Four cams on one shaft flatten four blisters in turn; this one works the first. The shaft is 6 mm with a flat 2.2 from its axis, which faces up at home. It turns so that its front side goes down.

Below the shaft lies a hard-anodised aluminium rocker with a flat follower, 6.0 from the axis at rest. Its pivot is 16 behind and 6.5 below the axis, and the follower's face is 0.5 above the pivot. The rocker must be at rest at home, tipped 11.3° by 76° of shaft angle, and held there until 306°. The load is up to 61 N.

The cam has 4.5 mm along the shaft, between a sleeve on its left and an O-ring, 6 × 2.5, on its right. The follower covers the right-hand 3 mm or more. Fitters must be able to tell the four cams apart. Greased; 100 a year.

Tipping the rocker 11.3° puts its face 9.0 from the shaft's axis, so the cam needs 3 mm of lift on a 6 mm base circle. Straight flanks and 3 mm noses take 60° of cam; the follower turns away by 11.3° meanwhile, so the rise takes 71° of shaft. The dwell is 230°. That leaves 10° of base circle around home.

Acetal slides well on hard-anodised aluminium, and a mill cuts the outline from sheet without a special tool. The track is 2.5 wide. At the nose 61 N gives √(61 × 3300 / (π × 2.5 × 3)), about 92 MPa of line contact. That is high for acetal, so the track is greased and wear needs a test.

A 9 mm hub fills the other 2 mm on the sleeve's side and lengthens the grip on the shaft. The bore has a flat, so the cam fits at one angle only. With only the 1.1 mm fillets that the cutter leaves at the ends of that flat, it would not go on: they overlap the sharp edges of the shaft's flat by 0.08 mm. So a 1 mm hole is drilled through at each end of the flat before the bore is milled, centred 2.05 to either side of the axis and 2.2 above it; the hub's wall is still 0.99 there, and 3.1 mm of flat is left between the holes to drive the cam. One drilled dot marks it as the first.

The model, in FreeCAD:

```python
"""Cam 1."""

from math import acos, atan2, cos, degrees, hypot, radians, sin, sqrt
import FreeCAD as App
import Part
from FreeCAD import Vector

LEAD_IN = 0.3                               # chamfer on bores and shaft ends
RUN_PLAY = 0.05
SHAFT_D = 6
SHAFT_FLAT = 2.2
RELIEF_D, RELIEF_X = 1, 2.05                # holes at the ends of the bore's flat, which clear the sharp edges of the shaft's
CAM_BASE_R, CAM_LIFT, CAM_NOSE_R, CAM_T = 6, 3, 3, 2.5
CAM_HUB_D, CAM_HUB_L = 9, 2
CAM_FIRST, CAM_STEP, CAM_HOLD_TO = 76, 72, 306                   # shaft angles of full lift; a rise takes 71, so it ends before the next begins
CAM_FULL_AT = [CAM_FIRST + n * CAM_STEP for n in range(4)]
CAM_HUB_SIDES = (-1, 1, -1, 1)
CAM_DOT_D, CAM_DOT_R, CAM_DOT_STEP = 1.2, 6.6, 14                # one to four dots on the hub's side tell a cam's station
ROCKER_SWING = 11.3                         # the cam's lift turns it so far


def polar(radius, angle):
    return Vector(radius * cos(radians(angle)), radius * sin(radians(angle)), 0)


def center_arc(center, radius, start, size):
    return Part.Arc(*[center + polar(radius, start + size * t) for t in (0, 0.5, 1)]).toShape()


def keyed_bore(play):
    """The hole that fits the camshaft, with its flat toward +y."""
    radius, flat, corner = (SHAFT_D + play) / 2, SHAFT_FLAT + play / 2, 1.1
    y = flat - corner
    x = sqrt((radius - corner) ** 2 - y ** 2)
    angle = degrees(atan2(y, x))
    return Part.Face(Part.Wire([
        Part.LineSegment(Vector(x, flat, 0), Vector(-x, flat, 0)).toShape(),
        center_arc(Vector(-x, y, 0), corner, 90, 90 - angle),
        center_arc(Vector(0, 0, 0), radius, 180 - angle, 180 + 2 * angle),
        center_arc(Vector(x, y, 0), corner, angle, 90 - angle),
    ]))


def cam_dwell(station):
    """Where the dwell begins and ends, with the hub toward +z. A lobe at shaft angle 0 would point to -y, at the follower, which turns away with it."""
    return sorted(270 - CAM_HUB_SIDES[station] * (angle - ROCKER_SWING) for angle in (CAM_FULL_AT[station], CAM_HOLD_TO))


def cam_dots(station):
    return [polar(CAM_DOT_R, sum(cam_dwell(station)) / 2 + CAM_DOT_STEP * (n - station / 2)) for n in range(station + 1)]


station = 0

first, last = cam_dwell(station)
top, throw = CAM_BASE_R + CAM_LIFT, CAM_BASE_R + CAM_LIFT - CAM_NOSE_R
flank = degrees(acos((CAM_BASE_R - CAM_NOSE_R) / throw))
outline = Part.Wire([
    center_arc(polar(throw, first), CAM_NOSE_R, first - flank, flank),
    center_arc(Vector(0, 0, 0), top, first, last - first),
    center_arc(polar(throw, last), CAM_NOSE_R, last, flank),
    Part.LineSegment(polar(throw, last) + polar(CAM_NOSE_R, last + flank), polar(CAM_BASE_R, last + flank)).toShape(),
    center_arc(Vector(0, 0, 0), CAM_BASE_R, last + flank, 360 - (last - first) - 2 * flank),
    Part.LineSegment(polar(CAM_BASE_R, first - flank), polar(throw, first) + polar(CAM_NOSE_R, first - flank)).toShape(),
])
cam = Part.Face(outline).translated(Vector(0, 0, -CAM_T / 2)).extrude(Vector(0, 0, CAM_T))

hub_end = CAM_T / 2 + CAM_HUB_L
cam = cam.fuse(Part.makeCylinder(CAM_HUB_D / 2, hub_end)).removeSplitter()

length = CAM_T + CAM_HUB_L
bore = keyed_bore(RUN_PLAY).translated(Vector(0, 0, -length)).extrude(Vector(0, 0, 2 * length))
cam = cam.cut(bore)

# the bore's rim at the hub's end
rim = [e for e in cam.Edges
       if all(abs(v.Z - hub_end) < 1e-3 and hypot(v.X, v.Y) < CAM_HUB_D / 2 - 0.1 for v in e.Vertexes)]
cam = cam.makeChamfer(LEAD_IN, rim)

reliefs = [Part.makeCylinder(RELIEF_D / 2, 2 * length, Vector(x, SHAFT_FLAT, -length)) for x in (-RELIEF_X, RELIEF_X)]
dots = [Part.makeCone(0, CAM_DOT_D / 2, CAM_DOT_D / 2, dot + Vector(0, 0, CAM_T / 2 - CAM_DOT_D / 2))
        for dot in cam_dots(station)]
for tool in reliefs + dots:
    cam = cam.cut(tool)

result = cam
Part.show(result)
```
